This part closes the nose of a floor robot from below. Datum: floor level under the robot's centre, nose toward -y.

- The housing's underside is at z = 14.5 and its floor 3.5 thick. It takes 2.9 mm screws at (±66, -196) and (±50, -136).
- It must keep the sprung bumper on. The bumper's two slotted tabs lie at z = 18.1 to 22.5 over 5.3 mm floor openings at (±52, -206): a round hole at x = 52 and a slot, 6.9 mm long in x, at x = -52, which takes up scatter in their distance.
- It holds a 4 x 28 mm pin, along x at y = -160, z = 14, up in its seat. A roller 28 across and 16 wide turns on it.
- A floor sensor looks down at (0, -198) through 16 x 8 mm.
- It must lift the nose over sills before they strike screw heads at z = 6, (±167, -172), or a cover at z = 6.5 behind y = -121. Load: 60 N.
- Bristles sweep 88 mm round (±167, -172), below z = 9 near this part.
- Dry floors, grit. 10,000 a year.

One piece has to close, hold and slide, so I mould it in PC-ABS, which takes knocks. The shell is 2.5 mm thick with its underside at z = 10.5, above the bristles, and its edges slope so that nothing catches.

Four ribs form skids at x = ±22 and ±58. Each falls from 10.5 to 4 mm above the floor over 39 mm, a ramp of 9.5 degrees, then runs level and rises again toward the cover behind. The outer pair clears the bristles' sweep by about 20 mm. Their roots are rounded at 0.9 mm, because a sill loads them sideways.

Two pegs, 5.2 mm at the root, pass through the floor into the bumper's tabs and end level with their tops. They are cored from below against sink marks. Bosses reach up to the housing at each screw, with 3.6 mm holes to take up moulding scatter. A short block on each side of the roller's opening carries the pin from below.

CAD program (CadQuery, mm):

```python
"""Bottom cover."""

import math
import cadquery as cq


def both(half):
    """A symmetric outline from its +x half."""
    return [*half, *[(-p[0], *p[1:]) for p in reversed(half) if p[0]]]


def pairs(*points):
    return [(side * x, y) for x, y in points for side in SIDES]


WALL, THIN = 3.5, 2.5  # housings; covers and small mouldings
DRAFT, FINE_DRAFT = 1.0, 0.6  # degrees on walls; on tall ribs and cores
RIM_DRAFT = 25
RIB_ROOT = 0.9
SIDES = (1, -1)  # left, right
BOSS = 6.6
WIDE_CLEAR = 3.6
FLOOR_Z = 14.5
FLOOR_TOP = FLOOR_Z + WALL
TAB_X = 52
PEG_Y = -206
PEG_D = 5
BRUSH_COVER_Z = 6.5
CASTER_D = 28
FRONT_ROLLER_Y = -160
BOTTOM_COVER, BOTTOM_COVER_Z, BOTTOM_SCREWS = both([(76, -215, 8), (128, -184, 10), (128, -124, 6)]), 10.5, pairs((66, -196), (50, -136))
SKID_X, SKID = (22, 58), [(-211, BOTTOM_COVER_Z), (-172, 4, 30), (-150, 4, 30), (-127, BRUSH_COVER_Z - 0.3)]  # they lift brush hubs and brush cover over a sill
CLIFF = (0, -198)


def level(z):
    """A horizontal workplane at the height z."""
    return cq.Workplane("XY", origin=(0, 0, z))


def outline(plane, points):
    """A closed wire on a workplane through corners (x, y) or (x, y, radius)."""
    corners = []
    for k, point in enumerate(points):
        before, here, after = (cq.Vector(p[0], p[1], 0) for p in (points[k - 1], point, points[(k + 1) % len(points)]))
        if len(point) > 2:
            radius = point[2]
            a, b = (before - here).normalized(), (after - here).normalized()
            half = a.getAngle(b) / 2
            back = radius / math.tan(half)
            middle = here + (a + b).normalized() * (radius / math.sin(half) - radius)
            corners.append([(p.x, p.y) for p in (here + a * back, middle, here + b * back)])
        else:
            corners.append([(here.x, here.y)])
    wire = plane.moveTo(*corners[0][-1])
    for corner in [*corners[1:], corners[0]]:
        wire = wire.lineTo(*corner[0])
        if len(corner) == 3:
            wire = wire.threePointArc(corner[1], corner[2])
    return wire.close()


def footing(width, start, end, z, radius):
    """The rounded roots on both sides of a straight wall below z, running along y from start to end."""
    half = width / 2
    profile = both([
        (half + 1.2 * radius, 0.2 * radius),
        (half + 1.2 * radius, 0.01 * radius),
        (half - 0.01 * radius, 0.01 * radius, radius),
        (half - 0.1 * radius, -1.2 * radius),
    ])
    return outline(cq.Workplane("XZ", origin=(0, end, z)), profile).extrude(end - start)


def make_bottom_cover():
    """Closes the nose from below, holds the front roller's pin, rides up a sill on four skids, and with two pegs keeps the bumper on."""
    top, front, rear = BOTTOM_COVER_Z + THIN, SKID[0][0], SKID[-1][0]
    pegs = pairs((TAB_X, PEG_Y))

    # tray with a sloping rim
    cover = outline(level(FLOOR_Z), BOTTOM_COVER).extrude(BOTTOM_COVER_Z - FLOOR_Z, taper=RIM_DRAFT)
    cover = cover.cut(
        outline(level(FLOOR_Z), BOTTOM_COVER).offset2D(-THIN).extrude(top - FLOOR_Z, taper=RIM_DRAFT)
    )

    # pegs, screw bosses and roller block
    cover = cover.union(
        level(top - 0.5).pushPoints(pegs).circle((PEG_D + 0.2) / 2)
        .extrude(FLOOR_TOP + 4.5 - (top - 0.5), taper=FINE_DRAFT)
    )
    cover = cover.union(
        level(top - 0.5).pushPoints(BOTTOM_SCREWS).circle(BOSS / 2)
        .extrude(FLOOR_Z - (top - 0.5), taper=DRAFT)
    )
    cover = cover.union(
        level(top - 0.5).center(0, FRONT_ROLLER_Y).rect(33, 8)
        .extrude(CASTER_D / 2 - (top - 0.5), taper=DRAFT)
    )

    # skids with rounded roots
    skid = outline(cq.Workplane("YZ"), [(front, top), *SKID, (rear + 0.2, top)]).extrude(100, both=True)
    ribs = (
        level(BOTTOM_COVER_Z + 1)
        .pushPoints(pairs(*[(x, -170) for x in SKID_X]))
        .rect(2.6, 100)
        .extrude(-(BOTTOM_COVER_Z + 1), taper=DRAFT)
    )
    cover = cover.union(ribs.intersect(skid))
    root = footing(2.56, front + 8, rear - 0.5, BOTTOM_COVER_Z, RIB_ROOT)
    for x in SKID_X:
        for side in SIDES:
            cover = cover.union(root.translate((side * x, 0, 0)))

    # roller window and its pin
    cover = cover.cut(
        level(10).center(0, FRONT_ROLLER_Y).rect(18, 31).extrude(6).edges("|Z").fillet(2)
    )
    cover = cover.cut(
        cq.Workplane("YZ").center(FRONT_ROLLER_Y, CASTER_D / 2).circle(4.1 / 2).extrude(14.3, both=True)
    )

    # cliff sensor window
    cover = cover.cut(
        level(FLOOR_TOP - 9).center(*CLIFF).rect(18, 10).extrude(6).edges("|Z").fillet(1)
    )

    # screw holes
    cover = cover.cut(level(10).pushPoints(BOTTOM_SCREWS).circle(WIDE_CLEAR / 2).extrude(6))
    cover = cover.cut(
        level(BOTTOM_COVER_Z).pushPoints(pegs).circle(2.2 / 2)
        .extrude(FLOOR_TOP + 2.5 - BOTTOM_COVER_Z, taper=FINE_DRAFT)
    )
    return cover


result = make_bottom_cover()
```
